Background: the fresh-water tank of a floor-scrubbing robot, at least 10 litres, standing on a steel deck left of the centreline. Rental use, mild detergent, 2,000 a year.

Datum: deck top at the robot's centre; x outward, y rear, mm.
- Shell's inner face: x 193 at the deck, leaning in 1.8°; rear corner rounded about 85/151. Keep 2 clear.
- Keep clear of: mast 30 × 37 at 0/177; hose 12, from 0/125 at the top to 0/147 below; duct 35 at 0/−22, with a 41 socket; a wall at y −40; the centreline.
- Deck holes, 32, for location: 130/−5 and 76/206.
- A clamp presses on the roof at y 132 to 145, x up to 40. The roof plane is 288 high at y 0 and falls 11° rearward.
- Filling opening, 102, at 78/86, height 306; a hand must reach the floor through it.
- Floor holes, 28, for push-in fittings: 98/134 and 70/60.

At this number a blow-moulding tool is hard to pay back, and the plan is awkward. Rotational moulding in HDPE handles both. It gives an even wall of 3.5 mm, resists detergent and takes knocks.

The tank follows its neighbours: 8 mm inside the shell, notched round the mast, and cut back at an angle beside the duct. About 425 cm² inside, times 260 mm of mean height, makes 11 litres.

The 8 mm are there because the full tank bulges. Water presses with about 1.5 kPa on the middle of the flat outer side, 185 × 270 mm. Even with stiffly held edges, 3.5 mm of HDPE bulges there by 1.1 mm at once (800 MPa), and by about 3 mm when it has crept (300 MPa). That would close a gap of 3 mm; of 8 mm it leaves about 5, where the brief asks for 2. The 3 mm to spare are for edges that give, and for the moulding's scatter.

Two hollow feet, 30 mm across and 3.5 mm deep, stand in the deck's holes. With the clamp on the roof they hold the tank without a screw through its wall, and side loads bypass the fittings. The roof slopes with the clamp, while a dome lifts the filling opening to 306 mm. The dome is opened on a router after moulding, which gives the 102 mm edge its accuracy; the two 28 mm holes are bored. Only low fittings stand under the opening, so a hand still reaches the floor.

The model, in build123d:

```python
"""Clean tank, drawn in its place on the robot: z counts from the floor, with the deck's top on z = 178, and outward is -x."""

import functools
import math
from build123d import *

TAIL_X, TAIL_Y = 85, 151  # centres of the rear corners
SHELL_R, SHELL_Z, SHELL_LEAN = 197, 150, 1.8  # half width at that height, and the taper
SEAM_Z, SEAM_SLOPE = 474, 11
TOP_Z = 545
BASE_Z, BASE_T = 100, 4
BASE_TOP = BASE_Z + BASE_T
DECK_POST = 70
DECK_T = 4
DECK_Z = BASE_TOP + DECK_POST
DECK_TOP = DECK_Z + DECK_T
TANK_WALL, TANK_GAP, TANK_FRONT, TANK_DROP, TANK_EDGE = 3.5, 11, -38, 8, 8  # the gap counts from the shell's outside: 3 for its wall, and 8 in which the full tank can bulge
TANK_FEET, TANK_FOOT_D, TANK_FOOT_H = [(130, -5), (76, 206)], 30, 3.5  # they stand in holes of the deck, so that no fitting takes a blow
FILL_AT = (78, 86)
FILL_D = 102
FILL_TOP = 484
DOME_R, DOME_FRONT, DOME_CORNER = 60, -22, (30, 52)  # the dome's half width, its front, and where its corner beside the duct is cut off
SPILL_Y = 125
STRAINER_AT = (-98, 134)
LOW_LEVEL_AT = (-70, 60)
SUMP_AT = (124, 168)
SUMP_D = 60
SUMP_H = 10
GROMMET_D = 28
MAST_Y = 177
MAST_W = 30
MAST_D = 37
HIGH = (Align.CENTER, Align.CENTER, Align.MAX)
CUT = Mode.SUBTRACT


def sin(angle):
    return math.sin(math.radians(angle))


def cos(angle):
    return math.cos(math.radians(angle))


def tan(angle):
    return math.tan(math.radians(angle))


def level(z):
    return Plane.XY.offset(z)


def facing(origin, normal, x_dir=(1, 0, 0)):
    return Plane(origin=origin, x_dir=x_dir, z_dir=normal)


SEAM = facing((0, 0, SEAM_Z), (0, sin(SEAM_SLOPE), cos(SEAM_SLOPE)))
TANK_TOP = SEAM.offset(-TANK_DROP)


def shell_r(z):
    return SHELL_R - (z - SHELL_Z) * tan(SHELL_LEAN)


MAST_FRONT = MAST_Y - MAST_D / 2


def top_edges(part, plane):
    return max(part.faces().filter_by(GeomType.PLANE), key=lambda f: f.normal_at().dot(plane.z_dir) * 1000 + plane.to_local_coords(f.center()).Z).edges()


def tank_plan(z, inset):
    r, near = shell_r(z) - TANK_GAP - inset, (z - DECK_TOP) * tan(0.6) + inset
    notch = MAST_W / 2 + 1 + near
    with BuildSketch() as plan:
        with BuildLine():
            Polyline((TAIL_X, TAIL_Y + r - TAIL_X), (notch, TAIL_Y + r - TAIL_X), (notch, MAST_FRONT - 5 - near * 0.18), (1 + near, SPILL_Y - 15 - near * 0.18),
                     (1 + near, 25 + near * 0.3), (43 + near * 0.535, TANK_FRONT + near), (r, TANK_FRONT + near), (r, TAIL_Y))
            RadiusArc((r, TAIL_Y), (TAIL_X, TAIL_Y + r - TAIL_X), TAIL_X - r)
        make_face()
        corners = [v for v in plan.vertices() if v.X < TAIL_X - 1 or v.Y < 0]
        hollow = [v for v in corners if abs(v.X - notch) < 0.01 and v.Y < MAST_Y]
        fillet([v for v in corners if v not in hollow], 14 - inset)
        fillet(plan.vertices().sort_by_distance(hollow[0].center())[0], 10 + inset)
    return plan.sketch


def dome_plan(inset):
    (x, y), r = FILL_AT, DOME_R - inset
    with BuildSketch() as plan:
        with BuildLine():
            Polyline((x - r, y), (x - r, DOME_CORNER[0] + inset * 0.3), (DOME_CORNER[1] + inset * 0.535, DOME_FRONT + inset), (x + r, DOME_FRONT + inset), (x + r, y))
            ThreePointArc((x + r, y), (x, y + r), (x - r, y))
        make_face()
        fillet([v for v in plan.vertices() if v.Y < y - 1], 16 - inset)
    return plan.sketch


@functools.cache
def tank_body(inset, sump=False):
    """The tank's body, less inset all round; it is drawn on the right, and mirrored to the left at the end."""
    foot = DECK_TOP + inset
    with BuildPart() as body:
        loft([level(z) * tank_plan(z, inset) for z in (foot, TOP_Z)], ruled=True)
        split(bisect_by=TANK_TOP.offset(-inset), keep=Keep.BOTTOM)
        fillet(top_edges(body, SEAM) + body.edges().group_by(Axis.Z)[0], TANK_EDGE - inset)
        loft([level(FILL_TOP - down) * dome_plan(inset - down * tan(1)) for down in (60, inset)], ruled=True)
        fillet(body.edges(Select.NEW), 1.5 + inset)
        fillet(body.edges().group_by(Axis.Z)[-1], 4.5 - inset)
        with Locations(*[(x, y, foot) for x, y in TANK_FEET]):
            Cone(TANK_FOOT_D / 2 - 1 - 0.8 * inset, TANK_FOOT_D / 2 - inset / 2, TANK_FOOT_H, align=HIGH)
        fillet(body.edges().group_by(Axis.Z)[0], 2.5 - inset / 2)
        if sump:  # not used: this tank has no sump
            with Locations((*SUMP_AT, foot)):
                Cone(SUMP_D / 2 - 1 - inset, SUMP_D / 2 - inset, SUMP_H, align=HIGH)
            fillet(body.edges().sort_by(lambda e: (e.bounding_box().center() - (*SUMP_AT, foot)).length)[0], 0.5 + inset)
            fillet(body.edges().group_by(Axis.Z)[0], 3 - inset / 2)
    return body.part


FILL_HOLE = (facing((*FILL_AT, FILL_TOP), (0, 0, 1)), FILL_D)


def tank(holes, sump=False):
    with BuildPart() as body:
        add(tank_body(0, sump))
        add(tank_body(TANK_WALL, sump), mode=CUT)
        for place, d in [FILL_HOLE, *holes]:
            with Locations(place):
                Cylinder(d / 2, 2 * TANK_WALL + 2, mode=CUT)
    return body.part


def floor_hole(x, y, down=0):
    return facing((x, y, DECK_TOP - down), (0, 0, -1))


CLEAN_HOLES = [(floor_hole(-x, y), GROMMET_D) for x, y in (STRAINER_AT, LOW_LEVEL_AT)]  # before mirroring

with BuildPart() as body:
    add(mirror(tank(CLEAN_HOLES), Plane.YZ, mode=Mode.PRIVATE))

result = body.part
```
